Please design the rear cover of the android's left upper arm. It hides a twist joint and coiled cables, and carries no arm load.

Datum: the shoulder's centre with the arm hanging; x outward, y backward, z up.

- Inside, a plate ends at y = 24 with two M3 threads, 7.5 mm deep, at x ±14, z -96.
- The shoulder cover above ends at z = -90 in a full oval, x -40 to 42 and y ±44. It turns against this piece by -30° to 60°. Four grooves, 1.2 wide and 0.8 deep, run down its outside at y 5, 8, 11 and 14, and should carry on to z -134.
- The front cover meets this one at y = 0. Its 13 mm thread-forming screw, size 2.9, comes from a head seat at y -4, at x 32.5, z -112.
- An elbow drive, 50 mm in diameter, lies along x at z -250.
- Cables and a link need the space within 32 mm of the arm's axis from z -120 to -190.

Indoor show use; 40 a year.

This is a visible half shell with several fixings and no load, so PA12 from the powder printer suits it: posts and shell come out as one piece, without a mould. It is smoothed and painted.

The wall is 2.5 mm. The top repeats the shoulder cover's oval at z -91.6, which leaves a 1.6 mm turning gap, and the arm tapers to about 67 × 68 mm at the elbow. The lower edge at z -216 stays 9 mm above the drive.

Two 10 mm posts reach in to the plate at y 24. The M3 heads bear 3 mm further out, in 6.5 mm wells. The edge stands 0.4 mm back from the middle plane for an even seam, but the joining boss comes right up to y = 0, so the screw pulls solid faces together. Its pilot is 2.3 mm wide and 10 mm deep for 9 mm of screw. The grooves leave 1.7 mm of wall.

CAD program (build123d, mm):

```python
"""Left arm back."""

import math
from bisect import bisect
from itertools import accumulate
from build123d import *

X, Y, Z = Vector(1, 0, 0), Vector(0, 1, 0), Vector(0, 0, 1)
CUT, KEEP = Mode.SUBTRACT, Mode.INTERSECT
FAR = 600


def sin(degrees):
    return math.sin(math.radians(degrees))


def cos(degrees):
    return math.cos(math.radians(degrees))


SEAM = 1.6  # gap between two shells
SKIN = 2.5
CLEAR = {2: 2.4, 2.2: 2.6, 2.5: 2.9, 2.9: 3.4, 3: 3.4, 4: 4.5, 5: 5.5, 6: 6.6, 8: 9}  # screw: its clearance hole
SINK = {2: 4.5, 2.2: 5.2, 2.5: 5.5, 2.9: 7, 3: 6.5, 4: 8, 6: 11}  # screw: its counterbore
PILOT = {2.2: 1.7, 2.9: 2.3}  # thread-forming screws in nylon
SCORE = (1.2, 0.8)  # width and depth of the grooves
ARM_ROWS = [(-218, -33, 34, -34, 34, 2.5), (-155, -37, 39, -40, 40, 2.3), (-91.6, -40, 42, -44, 44, 2.3)]
FLUTES, FLUTE_Z = (5, 8, 11, 14), (-134, -68)  # y: fine grooves run down the outside of the arm, across the twist's seam
ARM_SCOOP = [(-60, -168), (-24, -180), (-8, -216), (60, -216)]  # y, z
LIFT_Y = 45  # output face of the joint that lifts the arm; only the shoulder cover's screws need it
LINK_T = 6
DECK_T = 8
DECK_Z, DECK_HALF = -50, 27
ARM_DRIVE = (50, 40)
TWIST_Z = DECK_Z - ARM_DRIVE[1] - 2
TWIST_HALF = 24
ROLL_DECK_Z = -64
SHELL_SCREWS = (-14, 14)
SHOULDER_BACK_SCREWS = [(-9, -33), (9, -33)]
CUFF_D = 69
CUFF_LUG = (7, 9.5)
JOINERS = {"shoulder": (33.5, -78, 4, 2.9, 13), "arm": (32.5, -112, 4, 2.9, 13), "cuff": (CUFF_D / 2 + 1.5, -70, CUFF_LUG[1], 2.2, 16)}  # the screw between a shell's halves: x, z, its seat before the seam, its size


def block(x, y, z, mode=Mode.ADD):
    """A box between three pairs of limits."""
    with Locations((sum(x) / 2, sum(y) / 2, sum(z) / 2)):
        Box(abs(x[1] - x[0]), abs(y[1] - y[0]), abs(z[1] - z[0]), mode=mode)


def peg(at, way, d, length):
    return Solid.make_cylinder(d / 2, length, Plane(Vector(at), z_dir=Vector(way)))


def bore(spots, way, d, depth):
    """Holes that run from each spot along way."""
    add([peg(at, way, d, depth) for at in spots], mode=CUT)


def prism(axis, points, span=(-FAR, FAR), radius=0):
    """An outline drawn out along "x" (points are y, z), "y" (x, z) or "z" (x, y)."""
    plane, way = {"x": (Plane.YZ, X), "y": (Plane.XZ, Y), "z": (Plane.XY, Z)}[axis]
    face = Face(Wire.make_polygon([plane.from_local_coords(p) + way * span[0] for p in points]))
    return Solid.extrude(face.fillet_2d(radius, face.vertices()) if radius else face, way * (span[1] - span[0]))


def through(table, at):
    """A smooth curve through the rows of table, by their first number, that never overshoots them."""
    k = min(max(bisect([r[0] for r in table], at) - 1, 0), len(table) - 2)
    rate = lambda i: [(v - u) / (table[i + 1][0] - table[i][0]) for u, v in zip(table[i], table[i + 1])]
    slope = lambda i: [2 * p * q / (p + q) if p * q > 0 else 0 for p, q in zip(rate(max(i - 1, 0)), rate(min(i, len(table) - 2)))]
    h = table[k + 1][0] - table[k][0]
    t = min(max((at - table[k][0]) / h, 0), 1)
    return [(1 + 2 * t) * (1 - t) ** 2 * a + t * (1 - t) ** 2 * h * p + t * t * (3 - 2 * t) * b + t * t * (t - 1) * h * q
            for a, b, p, q in zip(table[k], table[k + 1], slope(k), slope(k + 1))][1:]


def section(z, x0, x1, y0, y1, n_front, n_back, mid, count, crowd):
    """Points round a full oval at height z; crowd sets them closer at the front."""
    fine = []
    for k in range(361):
        n, depth = (n_back, y1 - mid) if cos(k) > 0 else (n_front, y0 - mid)
        fine.append(Vector((x0 + x1) / 2 - (x1 - x0) / 2 * math.copysign(abs(sin(k)) ** (2 / n), sin(k)), mid + depth * abs(cos(k)) ** (2 / n), z))
    run = [0, *accumulate((b - a).length for a, b in zip(fine, fine[1:]))]
    shares = [(k + 0.5) / count for k in range(count)]
    spots = [(bisect(run, s := run[-1] * (t + crowd * sin(360 * t) / math.tau)) - 1, s) for t in shares]
    return [fine[i] + (fine[i + 1] - fine[i]) * ((s - run[i]) / (run[i + 1] - run[i])) for i, s in spots]


def lofted(rings):
    return Solid.make_loft([Wire([Edge.make_spline(r, periodic=True, parameters=list(range(len(r) + 1)))]) for r in rings])


def hull(rows, wall=0.0, relief=None, count=20, levels=18, crowd=0.0, ends=(-1, -1), pace=lambda z: 1):
    """A smooth solid along z through rows (z, x0, x1, y0, y1, fullness or (front, back), widest y).
    With wall it is the room inside, which stops short of each end by ends. relief moves the surface's points; pace(z) sets the sections closer."""
    rows = [(*r[:5], *(r[5] if isinstance(r[5], tuple) else (r[5], r[5])), r[6] if len(r) > 6 else (r[3] + r[4]) / 2) for r in rows]
    if wall:
        near = [(rows[max(k - 1, 0)], rows[min(k + 1, len(rows) - 1)]) for k in range(len(rows))]
        inward = lambda k, i: wall * min(math.hypot(1, (near[k][1][i] - near[k][0][i]) / (near[k][1][0] - near[k][0][0])), 2.5) * (1 if i % 2 else -1)
        rows = [(r[0], *(r[i] + inward(k, i) for i in range(1, 5)), *r[5:]) for k, r in enumerate(rows)]
        rows[0], rows[-1] = (rows[0][0] + ends[0], *rows[0][1:]), (rows[-1][0] - ends[1], *rows[-1][1:])
    steps = [math.hypot(b[0] - a[0], max(abs(v - u) for u, v in zip(a[1:5], b[1:5]))) * pace((a[0] + b[0]) / 2) for a, b in zip(rows, rows[1:])]
    table = [(s, *r) for s, r in zip([0, *accumulate(steps)], rows)]
    rings = [section(*through(table, table[-1][0] * k / (levels - 1)), count, crowd) for k in range(levels)]
    return lofted([[relief(p) for p in r] for r in rings] if relief else rings)


def beyond(line, axis, way=1, gap=0.0):
    """All that lies above (1) or below (-1) a line of (across, z) points seen along axis."""
    return prism(axis, [*((u, z - way * gap) for u, z in line), (line[-1][0], way * 3000), (line[0][0], way * 3000)])


def strip(line, wide):
    """The outline of a narrow seam along a line."""
    return [*((u - wide / 2, z) for u, z in line), *((u + wide / 2, z) for u, z in reversed(line))]


def wells(seats, way, d):
    """Screw holes in a printed piece: the head bears at each seat, and the screw points along way."""
    bore(seats, way, CLEAR[d], 14)
    bore(seats, -Vector(way), SINK[d], 90)


def shell_half(shell, outer, room, way, floor=None):
    """The front (-1) or back (1) half of an arm's shell, with its posts, and the boss at which the halves are screwed together. Flutes go down to floor."""
    spots, (x, z, seat, d, length) = SHELL_SPOTS[shell, way], JOINERS[shell]
    add(outer)
    add(room - [peg(at, Y * way, 10, 80) for at in spots], mode=CUT)
    block((-99, 99), (way * SEAM / 4, way * 99), (-FAR, FAR), KEEP)
    if floor:
        add([prism("x", strip([(way * y, z) for z in FLUTE_Z], SCORE[0]), (0, 60)) - floor for y in FLUTES], mode=CUT)
    wells([Vector(at) + Y * way * 3 for at in spots], -Y * way, 3)
    add(peg((x, 0, z), Y * way, *CUFF_LUG) if shell == "cuff" else peg((x, 0, z), Y * way, 10, 40) & outer)
    if way > 0:
        bore([(x, 0, z)], Y, PILOT[d], length - seat + 1)
    elif shell == "cuff":
        bore([(x, 0, z)], -Y, CLEAR[d], seat)
    else:
        wells([(x, -seat, z)], Y, d)


SHELL_SPOTS = {("shoulder", -1): [(x, -DECK_HALF, DECK_Z + DECK_T / 2) for x in SHELL_SCREWS], ("shoulder", 1): [(x, LIFT_Y + LINK_T, z) for x, z in SHOULDER_BACK_SCREWS],
               **{("arm", way): [(x, way * TWIST_HALF, TWIST_Z - DECK_T / 2) for x in SHELL_SCREWS] for way in (-1, 1)}, **{("cuff", way): [(0, way * TWIST_HALF, ROLL_DECK_Z + DECK_T / 2)] for way in (-1, 1)}}
way = 1

with BuildPart() as half:
    shell_half("arm", hull(ARM_ROWS, levels=6), hull(ARM_ROWS, SKIN, levels=6), way, hull(ARM_ROWS, SCORE[1], levels=6))
    add(beyond(ARM_SCOOP, "x", -1), mode=CUT)

result = half.part
```
